- The axle on which a winch's crank grip turns. It must stay on the crank arm for good and keep the grip from coming off.
- Datum: the arm's outer face.
- Arm: 6.35 mm thick, with a plain 10.1 mm hole. Behind it, 20 mm is free.
- Grip: 111 mm long, turning freely. Its bore is 12.8 mm at the arm and widens to 15 mm. At the far end is a pocket, 17.3 mm across and 4.3 mm deep; nothing should stand out of it by more than 0.5 mm, since a palm may rest there.
- Load: a hand pushes sideways with 180 N at the middle of the grip, 56 mm from the arm. The grip rubs round the spindle one way when raising, the other way when lowering.
- Rain; no servicing.
- 3,000 a year, fitted on our own bench.

A screwed spindle could work loose, because the grip drags it round both ways. I rivet it instead: a 10 mm tail passes through the arm and is closed behind it to a head 14 mm across and 2 mm high. S355 is soft enough to form cold. The spindle is turned from bar and zinc plated.

The tail is the weakest section: 180 N × 56 mm = 10 Nm, or 102 MPa over its 98 mm³ section modulus. The body is 12.5 mm thick, which suits the grip's bore and makes a shoulder against the arm.

At the outer end a 17 mm head, 4 mm thick, sits in the grip's pocket. The grip must therefore go on before riveting. From shoulder to head is 107.3 mm, and the grip fills 106.7 mm of it. The 0.6 mm left over keeps it turning once the rivet is closed. The head ends 111.3 mm from the arm, within 0.3 mm of the grip's end.

The part in build123d (millimetres):

```python
"""Grip spindle, drawn with its rivet closed; z = 0 is the arm's outer face.

It is turned with a straight 10 mm tail, about 9.8 mm long: 6.35 mm for the arm, and 3.5 mm to fill the hole and form the head.
"""

from build123d import *

END_PLAY = 0.3
ARM_T = IN / 4
GRIP_L = 111
SPINDLE_D = 12.5
SPINDLE_HEAD_D = 17
SPINDLE_HEAD_T = 4
RIVET_D, RIVET_HEAD_D, RIVET_HEAD_T = 10, 14, 2
SPINDLE_L = GRIP_L + END_PLAY


def turned(*points):
    """A solid of revolution about z through (radius, z) corners."""
    with BuildPart() as body:
        with BuildSketch(Plane.XZ):
            Polygon(*points, align=None)
        revolve(axis=Axis.Z)
    return body.part


def spindle_profile():
    """From the shoulder on the arm to the head that keeps the grip on."""
    neck, head = SPINDLE_L - SPINDLE_HEAD_T, SPINDLE_HEAD_D / 2
    return [(RIVET_D / 2, 0), (SPINDLE_D / 2, 0), (SPINDLE_D / 2, neck), (head, neck), (head, SPINDLE_L - 0.5), (head - 0.5, SPINDLE_L), (0, SPINDLE_L)]


tail = -ARM_T - RIVET_HEAD_T

result = turned((0, tail), (RIVET_HEAD_D / 2 - 1.5, tail), (RIVET_HEAD_D / 2, -ARM_T - 0.5), (RIVET_HEAD_D / 2, -ARM_T), (RIVET_D / 2, -ARM_T), *spindle_profile())
```
